- In a prosthetic finger, this bar takes the drive's pull and moves the fingertip segment with it.
- Datum: its rear pin, 2 mm in diameter, fixed in a knuckle slot 4.2 mm wide. The bar turns on it.
- Front pin: 2.5 mm, 31 mm ahead, fixed in the bar and turning in the fingertip segment, whose slot is 4.4 mm wide.
- Drive: a flat clevis 1.5 mm thick, with a 2 mm pin 4 mm long, acts 4.5 mm ahead and 5.8 mm below.
- The clevis, 7.8 mm between its pins, hangs on the drive's nut, 6 mm across. The nut slides fore and aft in the palm, 6.6 mm below the datum, and reaches 1.8 mm ahead of its own pin.
- If the finger is knocked toward the palm while the drive stands still, it must fold by at least 30 degrees.
- With the finger open, a coil spring 7 mm across stands with its centre 5.9 mm ahead and 4.5 mm above.
- Load: the drive's pull reaches 630 N.
- Open to dust and sweat. 800 a year.

The drive bends this bar, so I size the shank first. At most 630 N x 7.3 mm = 4.6 N m acts about the rear pin, or 148 N at the front one. Just ahead of the lug, 20.7 mm from that pin, the shank of 4 x 3.8 mm sees about 320 MPa. The inner corners between lug and shank have a 1 mm radius, since no end mill can cut them sharp and a crack would start in the front one; with the radius, the peak there is some 1.4 times as high, 450 MPa. Quenched and tempered 420 bar yields at 600 MPa. It stands damp, but salt left by sweat can pit it, so the bar must be wiped clean and its pins kept greased; 6061 aluminium of this section would yield, at 276 MPa.

The outline, the drive pin's slot and the pin holes are milled in one set-up, which fixes the 31 mm centre distance. A lug reaches down to the drive pin. Its hole is a slot that runs 3.7 mm forward, so a knocked finger can fold while the nut stays put. A 1.6 mm cut from below takes the clevis. The top edge is hollowed to a 3.8 mm radius, 0.3 mm clear of the spring. The front head, 7.2 mm across, holds its pin by a press fit and carries a 1.2 mm slit above and ahead of it.

CAD program (build123d, mm):

```python
"""Coupling link."""

import cmath
import math
from collections import namedtuple
from build123d import *

Drilled = namedtuple("Drilled", "at along d depth tap ream sink pitch", defaults=(0, 0, 0, 0))
COARSE = {2: 0.4, 2.5: 0.45, 3: 0.5, 4: 0.7}
Y = Vector(0, 1, 0)
PIN_RUN = 2.05
PRESS = 0.015
PIVOT = 2.5
PROXIMAL_L = 31
BASE_BEND = 32
DISTAL_BEND = 54
LINK_PIVOT, DISTAL_EYE = complex(-4.1, -6.2), complex(-5.6, 4.6)
MIDDLE_PIVOT = cmath.rect(PROXIMAL_L, -math.radians(BASE_BEND))
LINK_END = MIDDLE_PIVOT + DISTAL_EYE * cmath.rect(1, -math.radians(DISTAL_BEND))
LINK_L, LINK_ANGLE = cmath.polar(LINK_END - LINK_PIVOT)
LINK_T = 4
LINK_SHANK = 3.8
LINK_EYE_R = 2.3
LINK_HEAD_R = 3.6
LINK_SLIT = 1.2
LUG_CORNER_R = 1  # where the lug meets the shank; the bending stress peaks in the front corner
LUG_R, LUG_ROOF, SLIT_FROM = 2.1, -3.6, 2
COIL_RELIEF = (5.9, 4.5)  # where the return spring stands over the link when the finger is open
LUG_PIN, FOLD_SLOT = complex(4.5, -5.8), 3.7  # the slot lets a knocked finger fold by 30 to 40 degrees, and ends before the lug meets the nut
CLEVIS_GAP = 1.6
SPRING_WIRE = 0.6
SPRING_R = 3.2
SPRING_SEAT = SPRING_R + SPRING_WIRE / 2
LINK_HOLES = [Drilled((x, LINK_T / 2, 0), -Y, d, 6, ream=4.6) for x, d in ((0, PIN_RUN), (LINK_L, PIVOT - PRESS))]


def pitch_of(hole):
    return hole.pitch or COARSE[hole.d]


def block(x, y, z):
    return Solid.make_box(x[1] - x[0], y[1] - y[0], z[1] - z[0], Plane((x[0], y[0], z[0])))


def turned(profile):
    """The solid that an outline of (radius, z) sweeps about z."""
    with BuildPart() as part:
        with BuildSketch(Plane.XZ):
            Polygon(*profile, align=None)
        revolve(axis=Axis.Z)
    return part.part


def drillings(holes):
    """What drill, tap and countersink take out; threads stand at their major diameter."""
    out = []
    for h in holes:
        r, core = h.d / 2, (h.d - pitch_of(h)) / 2 if h.tap else h.d / 2
        mouth = [(h.sink / 2, -0.3), (h.sink / 2, 0), (r, h.sink / 2 - r)] if h.sink else [(r, -0.3)]
        thread = [(r, h.tap), (core, h.tap)] if h.tap else []
        out.append(Plane(Vector(h.at), z_dir=h.along) * turned([(0, -0.3), *mouth, *thread, (core, h.depth), (0, h.depth + 0.6 * core)]))
    return out


def flat(c):
    return c.real, c.imag


CUT = Mode.SUBTRACT

with BuildPart() as part:
    with BuildSketch(Plane.XZ) as side:
        with Locations((LINK_L / 2, 0)):
            Rectangle(LINK_L, LINK_SHANK)
        Circle(LINK_EYE_R)
        Rectangle(LUG_PIN.real, LINK_EYE_R, align=(Align.MIN, Align.MAX))
        with Locations((LINK_L, 0)):
            Circle(LINK_HEAD_R)
        with Locations((LUG_PIN.real + FOLD_SLOT / 2, LUG_PIN.imag - LUG_R)):
            RectangleRounded(FOLD_SLOT + 2 * LUG_R, LUG_R + 1 - LUG_PIN.imag, LUG_R, align=(Align.CENTER, Align.MIN))
        fillet(side.vertices().filter_by(lambda v: 2 < v.X < 11 and -3 < v.Y < -1), LUG_CORNER_R)
        with Locations(COIL_RELIEF):
            Circle(SPRING_SEAT + 0.3, mode=CUT)
        with Locations(flat(LUG_PIN + FOLD_SLOT / 2)):
            SlotCenterToCenter(FOLD_SLOT, PIN_RUN, mode=CUT)
    extrude(amount=LINK_T / 2, both=True)
    add(block((-5, 16), (-CLEVIS_GAP / 2, CLEVIS_GAP / 2), (-10, LUG_ROOF)), mode=CUT)  # takes the clevis link
    add(block((LINK_L - 6, LINK_L + 6), (-LINK_SLIT / 2, LINK_SLIT / 2), (SLIT_FROM, 6)), mode=CUT)  # the head is slit above and ahead of its pin
    add(block((LINK_L + SLIT_FROM, LINK_L + 6), (-LINK_SLIT / 2, LINK_SLIT / 2), (-6, 6)), mode=CUT)
    add(drillings(LINK_HOLES), mode=CUT)

result = part.part
```
